- Rain blade behind the air grille above an engine door, on a generator set that stands outdoors all year. Cooling air must get in; rain that enters with it should run back out.
- The grille is part of a 2 mm steel header pan. Between the pan's side flanges 848 mm is clear, but less beside the grille sheet, where the bends have an inside radius of 2 mm. The flanges reach 44 mm back from the outer face and carry the blade.
- Grille holes are 25 mm square at 32 mm pitch, in five rows. The lowest row is centred 52 mm above the header's lower edge.
- Each header takes two blades, with their lower edges 53 and 123 mm above that same edge.
- The blade bears only rain, moving air and the machine's shaking.
- 480 a year.

The blade must catch water without closing the grille. It is 2 mm DC01, laser-cut and folded once, and its ends are welded to the header's side flanges, so it is 848 mm long. The foot's two corners are clipped by 3 × 3 mm, because square ones would run 2 mm into the pan's inside bends.

From its foot it rises inward at about 46°. The foot touches the grille sheet with its upper corner, because slow water would drip through even a 0.55 mm gap and stay inside. A bead of polyurethane sealant under the foot, laid after painting from flange to flange, closes what the waviness of the two sheets leaves, and the 1 mm openings at the clipped corners. A 16 mm upright lip along the top stiffens the long edge and brings the height to 56 mm, while the blade reaches 41.5 mm behind the outer face, inside the 44 mm flanges.

Caught water runs down to the foot, and leaves only if that lies at the lower edge of a row of holes. At the brief's two heights it would stand 13.5 and 19.5 mm above that edge, and slow water would drip behind the sheet. So the header's designer is asked for three blades per header (720 a year), with their lower edges 38, 102 and 166 mm above the header's, because the foot's upper corner is 1.4 mm higher. The top blade's lip then ends 222 mm up, in front of the header's upper seam nut at 218 mm, which goes in over the lip.

At this 64 mm pitch, 31.6 mm stays open for air between the lip and the blade above. The price is a level gap: 64 − 56 = 8 mm between each blade's top and the next one's foot. Spray driven straight in can pass there, so the header needs a rain test. None passes level below or above the three: the holes lie from 52 − 12.5 = 39.5 mm to 52 + 4 × 32 + 12.5 = 192.5 mm, and the blades from 38 to 222 mm.

CAD program (FreeCAD, mm):

```python
"""Engine louvre. x = 0 is the header's middle; y runs inward from its outer face; z = 0 is the blade's own lower edge."""

import math
import FreeCAD as App
import Part
from FreeCAD import Vector

LIFT_X = 390
T, BEND = 2, 4  # sheet, and the outside radius of its bends
FLANGE = 44
CLIP = 3  # off the foot's corners, to clear the pan's inside bends
POST_W = 220
ENGINE_HINGE_X = -572
POST_X = (LIFT_X - POST_W / 2, LIFT_X + POST_W / 2)
ENGINE_BAY = (ENGINE_HINGE_X, POST_X[0])


def length(span):
    return span[1] - span[0]


def fillet_along_x(shape, corner, radius):
    """Rounds the edge along x through a corner (y, z) of the section."""
    middle = Vector(0, *corner)
    edges = [e for e in shape.Edges if e.CenterOfMass.distanceToPoint(middle) < 1e-4]
    return shape.makeFillet(radius, edges)


bay = ENGINE_BAY
lean = math.atan2(FLANGE - T - BEND, 40)  # of the blade, from upright

foot = T + T * math.cos(lean)  # its lower corner; the upper one touches the grille sheet
lip = foot + FLANGE - T - BEND
outer = (lip, 40)
inner = (lip - T, 40 + T * math.tan(lean / 2))
section = [
    (foot, 0),
    outer,
    (lip, 56),
    (lip - T, 56),
    inner,
    (T, T * math.sin(lean)),
]
points = [Vector(T - length(bay) / 2, y, z) for y, z in section]
blade = Part.Face(Part.makePolygon(points + points[:1])).extrude(Vector(length(bay) - 2 * T, 0, 0))
blade = fillet_along_x(blade, outer, BEND)
blade = fillet_along_x(blade, inner, BEND - T)
corners = [Vector(s * points[0].x, (foot + T) / 2, T * math.sin(lean) / 2) for s in (-1, 1)]
blade = blade.makeChamfer(CLIP, [e for e in blade.Edges if min(e.CenterOfMass.distanceToPoint(c) for c in corners) < 1e-4])

result = blade
Part.show(result)
```
